A lawn sprinkler's buried body is closed by this part, which a gardener undoes by hand with wet gloves and which lies flush with the turf in a 65 mm hole. Measured from the top face of the body's neck, the neck's single thread ridge runs from 10.6 mm to 1.6 mm below (pitch 3 mm, 60° flanks, crest 0.8 mm wide and Ø44.4 mm at the lower end, root Ø42.4 mm, both closing in by 1.5° a side), and a Ø48 mm flange lies 14.3 mm below. A soft seal rests on the neck with a Ø41.8 by 1.8 mm flange, its upper edge rounded by 1 mm, that needs 0.4 mm of squeeze; above that flange it narrows from Ø31 to Ø29 mm over 3.5 mm, then runs straight for 0.5 mm. Surges lift the seal with 1.4 kN, and the moulder, who makes 500,000 a year, has no unscrewing cores.

Without an unscrewing core, the inside thread has to be pushed off its core. So the cap is PP, and its ridge is only about 1 mm high on a radius of 22.4 mm, a stretch of 5%. It still overlaps the neck's ridge by 0.8 mm over three turns.

The ceiling is 4 mm thick, level with the seal's shoulder. Taken as a strip loaded 3.9 mm from the wall, it sees about 15 MPa in a surge, and an R2 root eases the corner. Its opening follows the seal's cone, so the seal can't be pushed out through it.

The rim is Ø57 mm, inside the hole's 65. It is cored from below to avoid a thick ring of plastic that would sink. Eight tapered ribs under it give the hand its grip, but not while the turf stands close: the hole leaves 4 mm round the rim, too little for a gloved finger. To undo the cap, the gardener must first clear the turf some 25 mm wide all round, down to the skirt's end 18.5 mm below the top. The skirt ends 1.2 mm above the body's flange, so the gasket is what stops the cap.

The part in FreeCAD (millimetres):

```python
"""Cap. Its thread bears up against the neck's.

Origin on the axis at the skirt's lower end, 13.1 mm below the neck's top face; z points up.
RIDGE_Z, CAP_Z, CAP_TOP, CEILING_Z and NECK_TOP are heights above the body's underside.
"""

import FreeCAD as App
import Part
from FreeCAD import Vector
from math import atan, ceil, cos, degrees, radians, sin, tan

LEAN = 0.1  # draft of the short faces, over their height
PLAY = 0.2  # a side, between mouldings that slide
ROOT = 0.5  # radius of inside corners
FLANK = tan(radians(30))
NECK_R, NECK_TAPER, NECK_PITCH, NECK_TURNS, RIDGE_Z, RIDGE_H, RIDGE_W = 20.9, tan(radians(1.5)), 3, 3, 82, 1, 0.8
NECK_THREAD = dict(turn=360 * NECK_TURNS, lead=NECK_PITCH, taper=NECK_TAPER)
RIB_EDGE = 0.4
BODY_TURN = -7
CAP_R, CAP_Z, CAP_H, CAP_RIM_H, CAP_EDGE, SKIRT_R = 28.5, 79.5, 18.5, 6.5, 1.5, 25
GRIPS, GRIP_R, GRIP_W, GRIP_TIP_W = 8, 27.8, 3.4, 2.2
CAP_TURN = 8
CAP_T, CAP_ROOT, CAP_RIM_T, CAP_RIM_CORE = 4, 2, 2, 3.5  # the rim is cored from below
CAP_TOP = CAP_Z + CAP_H
CEILING_Z = CAP_TOP - CAP_T
SEAL_R = 14.5
SEAL_LAND, SEAL_BASE_R = 0.5, 15.5  # the seal sits in a cone of the cap
GASKET_T, GASKET_SQUEEZE = 1.8, 0.4  # with the cap hand-tight
NECK_TOP = CEILING_Z - GASKET_T + GASKET_SQUEEZE

ORIGIN, X_AXIS, Z_AXIS = Vector(0, 0, 0), Vector(1, 0, 0), Vector(0, 0, 1)


def outline(*points):
    """A closed face through (radius, height) points; a third number rounds that corner."""
    corners = [Vector(point[0], 0, point[1]) for point in points]
    bends = []
    for i, point in enumerate(points):
        corner = corners[i]
        if len(point) == 3:
            radius = point[2]
            back = (corners[i - 1] - corner).normalize()
            ahead = (corners[(i + 1) % len(corners)] - corner).normalize()
            half = back.getAngle(ahead) / 2
            reach = radius / tan(half)
            middle = corner + (back + ahead).normalize() * (radius / sin(half) - radius)
            bends.append((corner + back * reach, middle, corner + ahead * reach))
        else:
            bends.append((corner,))
    edges = []
    for i, bend in enumerate(bends):
        edges.append(Part.LineSegment(bends[i - 1][-1], bend[0]).toShape())
        if len(bend) == 3:
            edges.append(Part.Arc(*bend).toShape())
    return Part.Face(Part.Wire(edges))


def rib(*levels, edge=0):
    """A radial rib on the +x side, lofted through levels of (height, inner radius, outer radius, width); edge rounds its outer face."""
    sections = [
        Part.makePolygon([Vector(x, y, z) for x, y in (
            (inner, -width / 2), (outer, -width / 2), (outer, width / 2), (inner, width / 2), (inner, -width / 2))])
        for z, inner, outer, width in levels
    ]
    part = Part.makeLoft(sections, True, True)
    if edge:
        face = max(part.Faces, key=lambda f: f.CenterOfMass.x)
        edges = sorted(face.Edges, key=lambda e: e.CenterOfMass.z)
        part = part.makeFillet(edge, edges[:-1])  # all but the top one
    return part


def around(part):
    """The grips' places round the axis, each with a copy of the part."""
    return [part.rotated(ORIGIN, Z_AXIS, 360 * k / GRIPS) for k in range(GRIPS)]


def spiral(*points, turn, lead, taper):
    """A section carried round the axis, rising by one lead a turn and narrowing by the slope taper; in half turns."""
    count, parts = ceil(turn / 180), []
    rise, slope = lead * turn / count / 360, atan(taper)
    for k in range(count):
        # swept upside down from the narrow end, then turned over
        section = [Vector(r - (k + 1) * rise * taper, 0, -z) for r, z in points]
        path = Part.Wire(Part.makeHelix(lead, rise / cos(slope), section[0].x, degrees(slope)))
        part = path.makePipeShell([Part.makePolygon(section + section[:1])], True, True)
        part = part.rotated(ORIGIN, X_AXIS, 180)
        part = part.rotated(ORIGIN, Z_AXIS, (k + 1 / cos(slope)) * turn / count)
        parts.append(part.translated(Vector(0, 0, (k + 1) * rise)))
    return parts


def thread_form(tip_r, base_r, z, tip_w, lean=0):
    """The section of a 60 degree thread at height z; lean is the draft of its crest."""
    tip, base = tip_w / 2, tip_w / 2 + abs(tip_r - base_r) * FLANK
    return (tip_r + lean, z - tip), (tip_r, z + tip), (base_r, z + base), (base_r, z - base)


def neck_r(z):
    """The root of the neck's thread."""
    return NECK_R + (NECK_TOP - z) * NECK_TAPER


rim_z, ceiling, bore_r = CAP_H - CAP_RIM_H, CAP_H - CAP_T, neck_r(CAP_Z) + RIDGE_H + PLAY
cored, ridge = rim_z + CAP_RIM_CORE, RIDGE_Z + NECK_PITCH * (CAP_TURN - BODY_TURN) / 360
start, crest_r = ridge - CAP_Z - RIDGE_W - (RIDGE_H - PLAY) * FLANK, neck_r(ridge) + PLAY

profile = outline(
    (bore_r, 0), (SKIRT_R - 2 * LEAN, 0, RIB_EDGE), (SKIRT_R + LEAN, cored, ROOT), (CAP_R - CAP_RIM_T - LEAN, cored, ROOT),
    (CAP_R - CAP_RIM_T, rim_z), (CAP_R, rim_z), (CAP_R - LEAN, CAP_H, CAP_EDGE), (SEAL_R, CAP_H), (SEAL_R, CAP_H - SEAL_LAND),
    (SEAL_BASE_R, ceiling), (bore_r - ceiling * NECK_TAPER, ceiling, CAP_ROOT))
cap = profile.revolve(ORIGIN, Z_AXIS, 360)
cap = cap.multiFuse(around(
    rib((rim_z, SKIRT_R - 1, CAP_R - 1, GRIP_W + 2 * LEAN), (cored + 1, SKIRT_R - 1, CAP_R - 1, GRIP_W + 4 * LEAN)))).removeSplitter()
cap = cap.multiFuse(around(
    rib((0, SKIRT_R - 1, GRIP_R, GRIP_TIP_W), (rim_z, SKIRT_R - 1, CAP_R - LEAN, GRIP_W), edge=RIB_EDGE))).removeSplitter()
cap = cap.multiFuse(spiral(*thread_form(crest_r, bore_r + PLAY, start, RIDGE_W, LEAN), **NECK_THREAD))

result = cap
Part.show(result)
```
